Ten fixed threads hold the cable-entry plate under a switchgear enclosure. Each year 200,000 are needed.
- The enclosure's bottom is 1.2 mm steel sheet with a 7.6 mm hole for each thread. The flat land round the hole, inside the box, is 14 mm wide.
- Below the sheet come a 3 mm foam gasket and the 1.5 mm plate, which has 6 mm holes.
- The tightened plate must stop 1.9 to 2.2 mm below the sheet, whatever the screw's torque.
- Screw: M5 x 8, from below, with a 0.6 mm washer under its head.
- The foam pushes back with about 32 N at each screw (20 kPa on 15,800 mm², over ten).
- The underside is hosed down. No water may follow the screw's thread into the box (IP66).
- The plate comes off whenever cables are added, with access from below only.

This thread must also be a seal and a stop. I make it a blind nut, cold headed in 304 stainless steel, because the screw's side gets wet and the thread stays unpainted.

A 7.5 mm spigot passes through the sheet and meets the plate. It stands 3.4 mm below the flange. Less 1.2 mm of sheet, that leaves a gap of 2.2 mm and squeezes the foam by 27%. More torque then presses metal on metal and doesn't crush the gasket.

The 12 mm flange fits the 14 mm land. Under it runs a ring 0.3 mm high and 10 mm across, which gathers the welding current and melts into a closed seam round the hole.

The screw reaches 8 - 0.6 - 1.5 = 5.9 mm into the nut, so I tap 7.5 mm and drill 10 mm deep. With a length of 13.5 mm, over 2 mm of solid steel closes the end.

The part in FreeCAD (millimetres):

```python
"""Gland nut. Blind, so that no water follows the screw; its spigot stops the plate at the gasket's squeeze."""

import FreeCAD as App
import Part
from FreeCAD import Vector

BODY_T = 1.2
SCREW = 5
TAP_DRILL = 4.2
SPIGOT = 7.5
BLIND_L = 13.5
BLIND_FLANGE = (12, 1.5)
BLIND_TAP = (7.5, 10)
RING_D, RING_LAND, RING_H = 10, 0.6, 0.3  # the projection under their flange
GLAND_GAP = 1.9


def turned(profile):
    """A round piece from its half section (radius, height)."""
    points = [Vector(r, 0, z) for r, z in profile]
    face = Part.Face(Part.makePolygon(points + points[:1]))
    return face.revolve(Vector(0, 0, 0), Vector(0, 0, 1), 360)


def tapped_hole(thread_depth, drill_depth):
    r, core = SCREW / 2, TAP_DRILL / 2
    return turned([(0, 0), (r, 0), (r, thread_depth), (core, thread_depth), (core, drill_depth), (0, drill_depth + 0.6 * core)])


def gland_nut_outside(length=BLIND_L):
    r, flange, land = SPIGOT / 2, BLIND_FLANGE[0] / 2, GLAND_GAP + BODY_T
    seat, inner, outer = land + RING_H, (RING_D - RING_LAND) / 2, (RING_D + RING_LAND) / 2
    ring = [(inner - RING_H, seat), (inner, land), (outer, land), (outer + RING_H, seat)]
    return [(r, 0), (r, seat), *ring, (flange, seat), (flange, seat + BLIND_FLANGE[1]), (r, seat + BLIND_FLANGE[1]), (r, length - 0.5), (r - 0.5, length), (0, length)]


nut = turned([(0, 0), *gland_nut_outside()])
nut = nut.cut(tapped_hole(*BLIND_TAP))

result = nut
Part.show(result)
```
